Please design the upper body plate of a hexapod robot, one off. All six legs hang from it and the electronics sit on it. Measure from its centre, x across, y towards the cable end.

Under it:
- Leg servo horns at x ±50, y -150, 0, 150: a centre screw up to 3 mm, and M2.5 threads 20 mm either side along y. Each leg turns ±40 degrees about straight out. Its leads rise 43 mm from that axis and must stay clear.
- Posts with M5 threads at (0, ±187), (±32, -74), (±24, 74).
- A battery plug ending at x -50, y -91, to be reached from the side.

On it:
- A controller with M3 holes on 68 x 40 mm, centred at (0, 51).
- Cable grommets for holes of 18 mm at (0, 0), 12 at (22, 20) and 9 at (45, 36).
- A charging socket, M12 with 11 mm flats, at (-22, 192).

One leg can bring 9.5 N upward, 20 N sideways and 0.64 N m of twist. Mass counts.

A flat plate with many holes and light loads suits laser-cut ABS, 2.5 mm thick. At 0.64 N m the two horn screws, 40 mm apart, carry 16 N each. That is 16 / (2.5 x 2.5) = 2.6 MPa in the hole.

The plate is 410 x 160 mm, which leaves 30 mm outside each leg axis. Its outline is three stretched octagons. With a leg turned 40 degrees, the cut corner reaches 39 mm along the leg, short of the leads at 43 mm. A square corner would reach 58 mm and foul them. Between the rows the plate narrows to 100 mm, so its edge is level with the battery plug.

Screw holes are clearance holes: 2.9 mm for M2.5, 3.4 for M3 and 5.5 for M5. The socket's hole is 12.4 mm with flats 11.4 mm apart, which keeps the socket from turning when its nut is tightened.

The part in CadQuery (millimetres):

```python
"""Top plate."""

import cadquery as cq

SHEET = 2.5
HORN_CLEAR = 2.9  # M2.5
M3_CLEAR = 3.4
M5_CLEAR = 5.5
HORN_REACH = 20  # from the axis to the horn's screw
HIP_X = 50
HIP_PITCH = 150
HIP_ROWS = (-HIP_PITCH, 0, HIP_PITCH)
PLATE_W = 160
WAIST_W = 100
OCTAGON_SIDE = 50
CORNER_CUT = (PLATE_W - WAIST_W) / 2
POST_X, POST_Y, END_POST_Y = 32, 74, 187
FAR_POST_X = 24  # under the controller
POSTS = [(0, -END_POST_Y), (-POST_X, -POST_Y), (POST_X, -POST_Y), (-FAR_POST_X, POST_Y), (FAR_POST_X, POST_Y), (0, END_POST_Y)]
GROMMETS = {  # place in the top plate, bore, hole, flange
    "middle": ((0, 0), 15, 18, 22), "side": ((22, 20), 9, 12, 16), "supply": ((45, 36), 6, 9, 12)}
PANEL_THREAD, PANEL_FLATS, PANEL_PLAY = 12, 11, 0.4  # M12 x 1 of the charging socket; play in its hole
JACK_AT = (-22, 192)
BOARD_Y = 51
BOARD_BOLTS = [(x, y) for y in (-20, 20) for x in (-34, 34)]
LEGS = {  # side, row, swing towards the cable end
    "right near": (1, HIP_ROWS[0], 1), "right middle": (1, HIP_ROWS[1], 0), "right far": (1, HIP_ROWS[2], 1),
    "left near": (-1, HIP_ROWS[0], -2), "left middle": (-1, HIP_ROWS[1], 1), "left far": (-1, HIP_ROWS[2], 2)}


def plate_outline():
    """Three stretched octagons in a row, joined by two waists."""
    side, end = OCTAGON_SIDE / 2, OCTAGON_SIDE / 2 + CORNER_CUT
    right = [(x, row + y) for row in HIP_ROWS for x, y in ((WAIST_W / 2, -end), (PLATE_W / 2, -side), (PLATE_W / 2, side), (WAIST_W / 2, end))]
    return right + [(-x, y) for x, y in reversed(right)]


def hips():
    return [(side * HIP_X, row) for side, row, _ in LEGS.values()]


def flatted_round(length, play=0.0):
    """The threaded neck of a panel part, or its hole."""
    flats = cq.Workplane("XY").rect(2 * PANEL_THREAD, PANEL_FLATS + play).extrude(length)
    return cq.Workplane("XY").circle((PANEL_THREAD + play) / 2).extrude(length).intersect(flats)


plate = (
    cq.Workplane("XY")
    .polyline(plate_outline()).close()
    .extrude(SHEET)
    .cut(flatted_round(SHEET, PANEL_PLAY).translate((*JACK_AT, 0)))
    .faces(">Z").workplane(origin=(0, 0, 0))
    .pushPoints(hips()).hole(M3_CLEAR)
    .pushPoints([(x, y + reach) for x, y in hips() for reach in (-HORN_REACH, HORN_REACH)]).hole(HORN_CLEAR)
    .pushPoints(POSTS).hole(M5_CLEAR)
    .pushPoints([(x, BOARD_Y + y) for x, y in BOARD_BOLTS]).hole(M3_CLEAR)
)
for at, _, size, _ in GROMMETS.values():
    plate = plate.pushPoints([at]).hole(size)

result = plate
```
